Behind a servo motor's front bearing, something must keep the outer ring from moving rearward. Design that piece.

Measure from the bearing's rear face. The bearing is 42 mm outside, its inner ring 27 mm, and the shaft collar behind it 26 mm. The hub that holds the bearing ends level with it. Two M3 screws come through the hub from the front, opposite each other on a 48 mm circle, and end 3 mm behind the bearing's face. No nut or tool can reach them from behind.

The rotor, with strong magnets near its rim, turns 4 mm behind the bearing's face. Coil insulation begins at 28 mm radius. The shaft pushes rearward with up to 147 N. The place is dry, at up to about 100 °C. We build 3,000 motors a year.

Ordinary steel would be pulled by the magnets, and M3 threads in aluminium would be weak at this thickness. Stainless 304 avoids both, and a flat outline cuts well by laser, with the two threads drilled and tapped afterwards.

At 3 mm thick the plate gives each screw a full diameter of thread and still leaves 1 mm to the rotor. With its 34 mm bore the plate covers the outer 4 mm of the bearing's radius, bears there on the outer ring's flat face, about 2 mm wide, and stands 3.5 mm clear of the inner ring.

The disc is 48 mm across. Only at the screws does it grow, by two ears of 3.4 mm radius, blended at 3 mm. They reach 27.4 mm from the axis, 0.6 mm short of the coil insulation.

CAD program (OpenSCAD, mm):

```openscad
// Holding plate.

$fn = 192;

LOBES = 6;
RING_SCREW_R = 24;
HOLDER_T = 3;
HOLDER_D = 48;
HOLDER_BORE = 34;
HOLDER_EAR = 3.4;

eps = 0.01;

function polar(r, angle) = [r * cos(angle), r * sin(angle)];

RING_SCREWS = [for (k = [0 : LOBES - 1]) polar(RING_SCREW_R, (k + 0.5) * 360 / LOBES)];
LONG_RING_SCREWS = [for (k = [1 : 3 : LOBES - 1]) RING_SCREWS[k]];

module holder_outline() {
    offset(r = -3) offset(delta = 3) {
        circle(d = HOLDER_D);
        for (p = LONG_RING_SCREWS)
            translate(p) circle(HOLDER_EAR);
    }
}

difference() {
    linear_extrude(HOLDER_T) holder_outline();
    translate([0, 0, -eps]) cylinder(h = HOLDER_T + 2 * eps, d = HOLDER_BORE);
    for (p = LONG_RING_SCREWS)
        translate([p.x, p.y, -eps]) cylinder(h = HOLDER_T + 2 * eps, d = 3);
}
```
